The front of a machine cabinet has a deep portal. This part closes the portal's back and frames the service door.

Heights are from the floor, depths from the cabinet's front face:
- The portal is 1,268 mm wide, its top is at 558 mm and its lining ends at a depth of 160 mm.
- At the bottom, a 63.5 mm square tube with corners of R4.5 has its front face at 188.25 mm and its underside at 70 mm. The wall is joined to it.
- At the top, a second tube of that size crosses at a depth of 104 to 167.5 mm, with its underside at 570.86 mm.
- The door is centred, 528 mm wide, from 124 to 506 mm high, flush with the wall, with 2 mm of gap.
- Hinge lugs and a latch keeper are welded on behind.
- Two fans draw 270 m³/h through the cabinet. Air should enter here at under 4 m/s, through openings no wider than 8 mm.

150 a year; indoors, painted.

One laser-cut DC01 sheet of 1.52 mm does all of this with a single fold. It is welded in and powder coated with the cabinet.

The sheet is 1,292 mm wide and its top is at 570 mm, so it laps the portal by 12 mm at the sides and top. At the sides that leaves a ledge for welding to the lining from outside the portal, before the cabinet's sides are closed. Along the top, the upper tube is only 0.86 mm above the sheet and keeps the torch out, so there the lining is stitched to the wall from the front, in the corner inside the portal. At the bottom it folds back by 29.35 mm. The flange's edge ends 1.1 mm past the tube's front face, under its rounded corner, where it meets the metal for the weld.

The door opening is 532 x 386 mm. Strips of 52 mm below and 62 mm above it hold the hinge lugs.

Air enters through two fields of 128 upright slots each, 20 x 6 mm, laid out as a diamond between four corners. Together they open 287 cm², so even the whole flow passes at 2.6 m/s. At least 8 mm of metal stays between neighbouring columns of slots.

The part in CadQuery (millimetres):

```python
"""Front wall."""

import cadquery as cq

SHEET = 1.52
TUBE = 63.5
BEND_R = 2
DEPTH = 1300
BOTTOM = 70
FRAME_BACK = DEPTH - SHEET
PORTAL_X = 634
PORTAL_Z = 558
WALL_Y = 160
WALL_LAP = 12
CROSS_Y = (220, 740, FRAME_BACK - TUBE / 2)
DIAMOND_X, DIAMOND_Z, DIAMOND_PITCH, DIAMOND_SLOT = 450, 311, (14, 14.5), (20, 6)
DOOR_X = 264
DOOR_Z0 = 124
DOOR_Z1 = 506
DOOR_GAP = 2
SIDES = (-1, 1)

reach = lambda i, j: abs(i) / 6 + abs(j) / 9.5
field = [(i, j) for i in range(-7, 8) for j in range(-11, 12) if (i + j) % 2 and not 1.11 < reach(i, j) < 1.47]

top = PORTAL_Z + WALL_LAP
lip = CROSS_Y[0] - TUBE / 2 + 1.1
outer = BEND_R + SHEET
wall = (
    cq.Workplane("YZ")
    .moveTo(WALL_Y, top)
    .lineTo(WALL_Y, BOTTOM + outer)
    .tangentArcPoint((outer, -outer), relative=True)
    .lineTo(lip, BOTTOM)
    .lineTo(lip, BOTTOM + SHEET)
    .lineTo(WALL_Y + outer, BOTTOM + SHEET)
    .tangentArcPoint((-BEND_R, BEND_R), relative=True)
    .lineTo(WALL_Y + SHEET, top)
    .close()
    .extrude(PORTAL_X + WALL_LAP, both=True)
)

door = (
    cq.Workplane("XZ", origin=(0, WALL_Y, 0))
    .center(0, (DOOR_Z0 + DOOR_Z1) / 2)
    .rect(2 * (DOOR_X + DOOR_GAP), DOOR_Z1 - DOOR_Z0 + 2 * DOOR_GAP)
    .extrude(-SHEET)
    .edges("|Y")
    .fillet(1)
)
wall = wall.cut(door)

vents = [(s * DIAMOND_X + i * DIAMOND_PITCH[0], DIAMOND_Z + j * DIAMOND_PITCH[1]) for s in SIDES for i, j in field]
slots = cq.Workplane("XZ", origin=(0, WALL_Y, 0)).pushPoints(vents).slot2D(*DIAMOND_SLOT, 90).extrude(-SHEET)
wall = wall.cut(slots)

result = wall
```
